An intermediate gear in a robot's wrist runs on a 20 × 42 × 12 mm ball bearing, and this part carries that bearing from the aluminium housing. From the housing's face, a 20 mm H7 socket goes 24 mm in and ends in an M8 thread; outward, a loose spacer (20.1 mm bore, 28 mm outside) fills the first 12 mm, the bearing's inner ring follows from 12 to 24 mm, and a cover's roof begins at 30 mm. Two gear meshes together press on the bearing with 2.3 kN, across the axis and either way. The ring must be clamped tight in an oily room, and 600 sets are built each year.

The bearing overhangs the housing, so the axle needs a deep root and a tight joint. It is a stepped sleeve, turned from 42CrMo4 with its seat ground to 19.98 mm, and one M8 screw runs through it into the socket's floor.

The screw presses a head, 26 mm across and 3 mm thick, on the inner ring. Ring and spacer are squeezed against the housing's face. For that the axle ends 1 mm short of the socket's floor; if it touched, the ring would stay loose.

The load acts 18 mm outside the face: 2.3 kN × 18 mm = 41 Nm. On a section of 20 mm with a 9 mm hole that makes 55 MPa. The screw's head is sunk 8 mm, flush with the end, so the whole stands only 27 mm out and clears the roof by 3 mm. The 15 mm counterbore leaves a thin wall, but it starts beyond the middle of the bearing, where hardly any bending is left.

The part in build123d (millimetres):

```python
"""Idler axle. Z runs outward from the socket's floor, which lies 24 mm inside the housing's face."""

from typing import NamedTuple
from build123d import *

WAYS = {"+X": (1, 0, 0), "-X": (-1, 0, 0), "+Y": (0, 1, 0), "-Y": (0, -1, 0), "+Z": (0, 0, 1), "-Z": (0, 0, -1)}
PITCH = {3: 0.5, 4: 0.7, 6: 1, 8: 1.25, 10: 1.5, 12: 1.75, 16: 2, 24: 3}
CLEARANCE = {3: 3.4, 4: 4.5, 6: 6.6, 8: 9, 10: 11, 12: 13.5, 16: 17.5, 24: 25}
HEAD = {3: (5.5, 2.5), 4: (7, 3), 6: (10, 5), 8: (13, 6), 10: (16, 8), 12: (18, 10), 16: (24, 14)}  # ISO 4762: head, key


def facing(way, x=0, y=0, z=0):
    """The face through a point that looks that way."""
    return Plane((x, y, z), x_dir=(0, 1, 0) if "X" in way else (1, 0, 0), z_dir=WAYS[way])


class Bolts(NamedTuple):
    """A set of screws. The joint face looks toward the heads, which bear grip above it."""
    face: Plane
    points: list
    size: int
    length: float
    grip: float

    @property
    def thread(self):
        return self.length - self.grip + 2 * PITCH[self.size]

    @property
    def drilled(self):
        return self.thread + 2 * PITCH[self.size]

    def on(self, face):
        return self._replace(face=face)


class Gear(NamedTuple):
    module: float
    teeth: int
    wide: float
    shift: float = 0
    thinned: float = 0.06  # off each tooth, for backlash

    @property
    def tip(self):
        return self.module * (self.teeth / 2 + 1 + self.shift)


def centres(a, b):
    return a.module * (a.teeth + b.teeth) / 2


LEAD = 1  # lead-in chamfers
PLAY = 0.04  # off the diameter of a spigot that slips into its seat
FORK_SIDE = 152
WHEEL_5 = Gear(2, 79, 14)
IDLER = Gear(2, 71, 12)
GEAR_5_Y = 164
IDLER_X = -centres(WHEEL_5, IDLER)
IDLER_BEARING = (20, 42, 12)
IDLER_SOCKET = 24
IDLER_SEAT = facing("+Y", IDLER_X, FORK_SIDE - IDLER_SOCKET)
IDLER_BOLT = Bolts(IDLER_SEAT, [(0, 0)], 8, 60, 43)


def broken(points):
    """An outline in which each point that has a third number is chamfered by it."""
    out = []
    for before, point, after in zip(points[-1:] + points, points, points[1:] + points[:1]):
        at = Vector(point[:2])
        out += [tuple(at + (Vector(p[:2]) - at).normalized() * point[2])[:2] for p in (before, after)] if len(point) > 2 else [point]
    return out


def spun(points, rounds=False):
    """The solid of revolution about Z of points (r, z); a third number is a chamfer, or with rounds a radius."""
    half = Face(Wire.make_polygon([(p[0], 0, p[1]) for p in (points if rounds else broken(points))]))
    for r, z, radius in [p for p in points if rounds and len(p) > 2]:
        half = half.fillet_2d(radius, [half.vertices().sort_by_distance((r, 0, z))[0]])
    return Solid.revolve(half, 360, Axis.Z)


def turn(points, face=Plane.XY, mode=Mode.ADD, rounds=False):
    add(face * spun(points, rounds), mode=mode)


IDLER_AXLE_LONG = GEAR_5_Y + IDLER_BEARING[2] - IDLER_SEAT.origin.Y


def idler_axle_profile():
    """It stops short of its socket's floor, so that its head clamps the bearing."""
    r, long, hole, head = (IDLER_BEARING[0] - PLAY / 2) / 2, IDLER_AXLE_LONG, CLEARANCE[IDLER_BOLT.size] / 2, HEAD[IDLER_BOLT.size][0] / 2 + 1
    return [(hole, 1), (r, 1, LEAD), (r, long), (13, long), (13, long + 3, LEAD), (head, long + 3), (head, IDLER_BOLT.grip), (hole, IDLER_BOLT.grip)]


with BuildPart() as part:
    turn(idler_axle_profile())

result = part.part
```
